This body joins a robot's tool to a tool changer's steel lock ring and carries four service modules. Datum: mating face and axis; depths run backward; unmarked dowels 4 mm.

- Ring: 115.96 mm across, 9 mm thick, 0.2 mm proud; dowel at R52, 135°; four M5x12 from behind at R52, 60/120/240/300°
- Entering boss: 89 mm across, 20.8 mm deep
- Tool: ISO 9409-1-100-6-M8; its bolts reach the ring; 8 mm dowels at 0/180°
- Two pins at R70, 45° and 222.7°: 11.04 mm shanks to 24 mm deep, 13.4 mm collars 1.5 mm deep; 11.3 kN sideways, 4 mm in front
- Modules above and below: ledges 11 mm deep from y ±62.5 to ±71; M4 at x ±10, ±50, dowels at ±30, y ±67.2; M6 tie below, 16.5 mm deep
- Side modules: faces x ±64; M4 at y ±18, ±54, 7 mm deep; dowels 15 mm deep at y 18, 54 (right), ±36 (left)
- At most 30 mm thick; 300 yearly

The pins choose the alloy. With 11.3 kN acting 16.7 mm from the middle of a 21.4 mm grip, the pressure at the seat's mouth is 11,300 / (11 × 21.4) × (1 + 6 × 16.7 / 21.4), about 270 MPa. That is close to the yield of 6061 but well inside 7075-T6. I mill the body from plate and hard anodise it.

The boss sets the thickness. A cavity 90 mm across and 21.5 mm deep clears it by 0.7 mm at the end and 0.5 mm at its corners. At 25 mm thick, that leaves a 3.5 mm rim with the 63 mm pilot bore in it.

The ring's seat is 8.8 mm deep, so the 9 mm ring stands 0.2 mm proud. The tool's bolts pass through 8.4 mm holes and pull on the ring itself, which keeps the lifting load out of aluminium threads. The M5 heads sink 9.6 mm, well below the tool's face. The pin seats, and small holes behind the ledge dowels, run right through, so worn pins and dowels can be driven out.

The part in FreeCAD (millimetres):

```python
"""Tool body. The origin is on the axis in the mating face, z out of it, y up.

Angles and sides are given for the changer's other half, the master; a hand of -1 mirrors them in x for this one.
"""

import math
import FreeCAD as App
import Part
from FreeCAD import Vector

X, Y, Z = (1, 0, 0), (0, 1, 0), (0, 0, 1)
NX = (-1, 0, 0)
NZ = (0, 0, -1)
SIDES = (-1, 1)
MASTER, TOOL = 1, -1
BREAK = 0.4  # half the lead-in of the pilot bore
M4 = (4, 0.7, 3.3)
M6 = (6, 1, 5)
M5_CLEAR = 5.5
M5_SINK = 9.5
DRILL_POINT = 140
DOWEL_D = 4
DOWEL_SEAT = 5.5
WIDTH = 128
HEIGHT = 142
FACE_HEIGHT = 125
LEDGE = 11
THICK = {MASTER: 44.5, TOOL: 25}
SIDE = WIDTH / 2
BOLT_R = 50
PILOT_D = 63
ROBOT_DOWEL_D = 8
ROBOT_DOWEL_SEAT = 10
BOLT_CLEAR = {MASTER: 9, TOOL: 8.4}
FLATS = range(30, 360, 60)  # directions of the tool's bolts
DISC_SEAT_D = 116
DISC_SEAT_MOUTH = 0.3
DISC_DOWEL_R, DISC_DOWEL_ANGLE = 52, 45
PIN_R, PIN_ANGLES = 70, (135, -42.7)  # one pin is off the diagonal, so that the halves mate one way only
LEDGE_Y, LEDGE_SCREWS, LEDGE_DOWELS = 67.2, (-50, -10, 10, 50), (-30, 30)
SIDE_NEAR, SIDE_FAR = 18, 54  # module threads in both sides
SIDE_SCREW_Z = {MASTER: -4.5, TOOL: -7}
SIDE_DOWEL_Z, SIDE_DOWEL_Y = -15, 36
LABEL_R, LABEL_SIZE, LABEL_CORNER, LABEL_DEPTH = 68.5, (21, 13), 2, 0.4
RING_T = 9
GAP = 0.2  # the ring stands proud by this, so that steel meets steel and the modules stay clear
RING_DEPTH = RING_T - GAP
RING_SCREW_R, RING_SCREW_ANGLES, RING_SCREW_SINK = 52, (60, 120, 240, 300), 9.6
CAVITY_D, CAVITY_DEPTH, CAVITY_FILLET = 90, 21.5, 2
PIN_D = 11
PIN_ROOT = 0.5
PIN_COLLAR_D = 13.4
PIN_COLLAR_DOWN = 1.5
TIE_Z = -16.5
TIE_DEPTH = 12.5


def sin(angle):
    return math.sin(math.radians(angle))


def cos(angle):
    return math.cos(math.radians(angle))


def polar(r, angles, z, hand=MASTER):
    return [(hand * r * cos(a), r * sin(a), z) for a in angles]


class Holes:
    """Like holes: their mouths, the way they run, and the depth of their full diameter."""

    def __init__(self, name, spots, way, d, depth, flat=False, mouth=0, core=0, core_depth=0):
        self.name = name
        self.spots = spots
        self.way = way
        self.d = d
        self.depth = depth
        self.flat = flat  # no drill point
        self.mouth = mouth  # chamfer
        self.core = core  # drill before the tap or reamer
        self.core_depth = core_depth

    def places(self):
        """A place in each hole, with z pointing out of it."""
        across = Vector(*(Y if self.way in (X, NX) else X))
        out = Vector(*self.way) * -1
        turn = App.Rotation(across, out.cross(across), out, "ZXY")
        return [App.Placement(Vector(*s), turn) for s in self.spots]


def tapped(name, spots, way, thread, depth, flat=False, core_depth=0, mouth=0.3):
    d, pitch, core = thread
    return Holes(name, spots, way, d, depth, flat, mouth, core, core_depth or round(depth + 1.5 * pitch + 0.1, 1))


def reamed(name, spots, way, d, depth, flat=False, mouth=0.3):
    return Holes(name, spots, way, d, depth, flat, mouth, d - 0.2, depth + 0.6)


def section(*points):
    """Half section about z, from (radius, z) points."""
    corners = [Vector(r, 0, z) for r, z in points]
    return Part.Face(Part.makePolygon(corners + corners[:1]))


def drill(part, *patterns):
    for h in patterns:
        r, core, end = h.d / 2, (h.core or h.d) / 2, h.core_depth or h.depth
        point = 0 if h.flat else core / math.tan(math.radians(DRILL_POINT / 2))
        wall = [(0, 0), (r + h.mouth, 0), (r, -h.mouth), (r, -h.depth), (core, -h.depth), (core, -end), (0, -end - point)]
        hole = section(*dict.fromkeys(wall)).revolve(Vector(0, 0, 0), Vector(*Z), 360)
        part = part.cut([hole.transformed(p.toMatrix()) for p in h.places()])
    return part


def level(part, z):
    """The edges that lie in the plane at z."""
    return [e for e in part.Edges if abs(e.BoundBox.ZMin - z) + e.BoundBox.ZLength < 1e-3]


def ledge_spots(xs, sides, z):
    return [(x, s * LEDGE_Y, z) for s in sides for x in xs]


def side_spots(side, ys, z):
    return [(side * SIDE, y, z) for y in ys]


def module_holes(hand):
    """Threads and dowel holes for the four modules. The threads next to the steel disc run through into its seat."""
    z, signal, air = SIDE_SCREW_Z[hand], (hand, 0, 0), (-hand, 0, 0)
    near = (-SIDE_NEAR, SIDE_NEAR)
    return dict(
        ledge=tapped("ledge threads", ledge_spots(LEDGE_SCREWS, SIDES, -LEDGE), NZ, M4, 11 if hand == MASTER else THICK[TOOL] - LEDGE + 1.5),
        ledge_dowels=reamed("ledge dowels", ledge_spots(LEDGE_DOWELS, SIDES, -LEDGE), NZ, DOWEL_D, DOWEL_SEAT),
        tie=tapped("fluid block's tie thread", [(0, -HEIGHT / 2, TIE_Z)], Y, M6, TIE_DEPTH, flat=True),
        signal_near=tapped("inner module threads", side_spots(-hand, near, z), signal, M4, 11.5, mouth=0.6),
        signal_upper=tapped("upper module thread", side_spots(-hand, [SIDE_FAR], z), signal, M4, 13 if hand == MASTER else 7.8, flat=True, mouth=0.6),
        signal_lower=tapped("lower module thread", side_spots(-hand, [-SIDE_FAR], z), signal, M4, 7.8, mouth=0.6),
        signal_dowels=reamed("signal module dowels", side_spots(-hand, (SIDE_NEAR, SIDE_FAR), SIDE_DOWEL_Z), signal, DOWEL_D, DOWEL_SEAT),
        air_near=tapped("inner module threads", side_spots(hand, near, z), air, M4, 11.5, mouth=0.6),
        air_far=tapped("outer module threads", side_spots(hand, (-SIDE_FAR, SIDE_FAR), z), air, M4, 4.5, flat=True, mouth=0.6),
        air_dowels=reamed("air module dowels", side_spots(hand, (-SIDE_DOWEL_Y, SIDE_DOWEL_Y), SIDE_DOWEL_Z), air, DOWEL_D, DOWEL_SEAT))


def label_place(hand):
    return App.Placement(Vector(*polar(LABEL_R, [225], 0, hand)[0]), App.Rotation(Vector(*Z), -hand * 45))


def body_block(hand, seat_depth):
    """The block with its ledges, label recess and the seat of its steel disc."""
    face = Part.makeBox(WIDTH, FACE_HEIGHT, LEDGE, Vector(-WIDTH / 2, -FACE_HEIGHT / 2, -LEDGE))
    back = Part.makeBox(WIDTH, HEIGHT, THICK[hand] - LEDGE, Vector(-WIDTH / 2, -HEIGHT / 2, -THICK[hand]))
    block = face.fuse(back).removeSplitter()
    length, width = LABEL_SIZE
    label = Part.makeBox(length, width, LABEL_DEPTH, Vector(-length / 2, -width / 2, -LABEL_DEPTH))
    label = label.makeFillet(LABEL_CORNER, [e for e in label.Edges if e.BoundBox.ZLength > LABEL_DEPTH / 2])
    block = block.cut(label.transformed(label_place(hand).toMatrix()))
    return drill(block, Holes("disc seat", [(0, 0, 0)], NZ, DISC_SEAT_D, seat_depth, flat=True, mouth=DISC_SEAT_MOUTH))


TOOL_PINS = polar(PIN_R, PIN_ANGLES, 0, TOOL)
TOOL_PILOT = Holes("pilot bore", [(0, 0, -THICK[TOOL])], Z, PILOT_D, THICK[TOOL] - CAVITY_DEPTH + 1, flat=True, mouth=2 * BREAK)
TOOL_HOLES = module_holes(TOOL) | dict(
    bolts=Holes("tool bolts", polar(BOLT_R, FLATS, -RING_DEPTH), NZ, BOLT_CLEAR[TOOL], THICK[TOOL] - RING_DEPTH + 0.3),
    ring=Holes("ring screws", polar(RING_SCREW_R, RING_SCREW_ANGLES, -RING_DEPTH), NZ, M5_CLEAR, THICK[TOOL] - RING_DEPTH + 0.3),
    ring_heads=Holes("ring screw heads", polar(RING_SCREW_R, RING_SCREW_ANGLES, -THICK[TOOL]), Z, M5_SINK, RING_SCREW_SINK, flat=True),
    knock_outs=Holes("knock-outs behind the dowels", ledge_spots(LEDGE_DOWELS, SIDES, -LEDGE), NZ, M4[2], THICK[TOOL] - LEDGE + 0.3),
    ring_dowel=reamed("ring dowel", polar(DISC_DOWEL_R, [DISC_DOWEL_ANGLE], -RING_DEPTH, TOOL), NZ, DOWEL_D, DOWEL_SEAT),
    collars=Holes("pin collars", TOOL_PINS, NZ, PIN_COLLAR_D + 0.1, PIN_COLLAR_DOWN, flat=True),
    pins=reamed("pin seats", polar(PIN_R, PIN_ANGLES, -PIN_COLLAR_DOWN, TOOL), NZ, PIN_D, THICK[TOOL] - 1, mouth=PIN_ROOT),
    tool_dowels=reamed("tool dowels", polar(BOLT_R, (0, 180), -THICK[TOOL]), Z, ROBOT_DOWEL_D, ROBOT_DOWEL_SEAT))

body = body_block(TOOL, RING_DEPTH)
body = body.cut(Part.makeCylinder(CAVITY_D / 2, CAVITY_DEPTH, Vector(0, 0, -CAVITY_DEPTH)))
body = body.makeFillet(CAVITY_FILLET, level(body, -CAVITY_DEPTH))
body = drill(body, TOOL_PILOT, *TOOL_HOLES.values())

result = body
Part.show(result)
```
